- A servo reads its output angle with a Hall chip on the circuit board, well below the output shaft. This part brings a magnet from the shaft down to the chip and turns with it.
- Datum: the stem's lower end, on the axis, z up. The chip's face is at z -1.
- Magnet: a disc 6 x 2.5, magnetised across its diameter, its lower face at z 0.
- Shaft: steel, end face at z 23.35, 8 mm across, with a blind bore of 4 mm, 17 deep.
- Clear space round the axis: 12 mm across.
- No load but its own weight and vibration; up to 70 rpm; dry, warm, inside a sealed case.
- 1,500 a year. It must not disturb the magnet's field.

Steel would draw the field away from the chip, so the stem is aluminium, turned from bar. It also keeps the magnet more than 20 mm from the steel shaft.

The upper end has a spigot of 3.95 mm, 5 mm long, which leaves a glue film in the 4 mm bore. The shoulder meets the shaft's end face, so the stem's length of 23.35 mm sets the 1 mm air gap without adjustment.

At the lower end the magnet is glued in a pocket 6.05 mm across and 2.5 mm deep. It must run true, so the pocket is cut with the stem held in a collet, true to the spigot.

A 5 mm bore behind the pocket runs to 20 mm depth. It takes out nearly 1 g and leaves a ledge 0.5 mm wide as the magnet's stop. The outside is 7.6 mm, which gives 0.78 mm of wall round the magnet and stays inside the shaft's own diameter.

The part in CadQuery (millimetres):

```python
"""Magnet stem."""

from math import radians, tan
import cadquery as cq

LEAD_IN = 0.3  # chamfer of spigots, seats and shaft ends
BOTTOM_H = 8.5
MIDDLE_H = 22.5
MIDDLE_Z = BOTTOM_H
PLATE_Z = MIDDLE_Z + MIDDLE_H
LOWER_BEARING_WIDTH = 4
MAGNET_D, MAGNET_H = 6, 2.5
POST_H = 4
RIB_TOP = 3.6
RIB_Z = PLATE_Z + RIB_TOP
LOWER_BEARING_Z = RIB_Z - LOWER_BEARING_WIDTH
GLUE = 0.05
BOARD_T = 1.2
BOARD_Z = MIDDLE_Z - POST_H - BOARD_T
SENSOR_H, AIR_GAP = 1.75, 1
MAGNET_Z = BOARD_Z + BOARD_T + SENSOR_H + AIR_GAP
STEM_D = 7.6
STEM_SPIGOT_D = 4
STEM_SPIGOT_L = 5
STEM_HOLLOW_D, STEM_HOLLOW_L = 5, 20
STEM_L = LOWER_BEARING_Z - MAGNET_Z


def drilled(d, depth, point=140):
    """A blind hole from z = 0 down, with its drill point."""
    return (
        cq.Workplane("XZ")
        .polyline([(0, 0), (0, -depth - d / 2 / tan(radians(point / 2))), (d / 2, -depth), (d / 2, 0)])
        .close()
        .revolve(360, (0, 0, 0), (0, 1, 0))
    )


stem = (
    cq.Workplane("XY")
    .circle(STEM_D / 2)
    .extrude(STEM_L)
    .faces(">Z")
    .workplane()
    .circle((STEM_SPIGOT_D - GLUE) / 2)
    .extrude(STEM_SPIGOT_L)
    .faces("<Z or >Z")
    .edges()
    .chamfer(LEAD_IN)
    .cut(cq.Workplane("XY").circle((MAGNET_D + GLUE) / 2).extrude(MAGNET_H))
    .cut(drilled(STEM_HOLLOW_D, STEM_HOLLOW_L).rotate((0, 0, 0), (1, 0, 0), 180))
)

result = stem
```
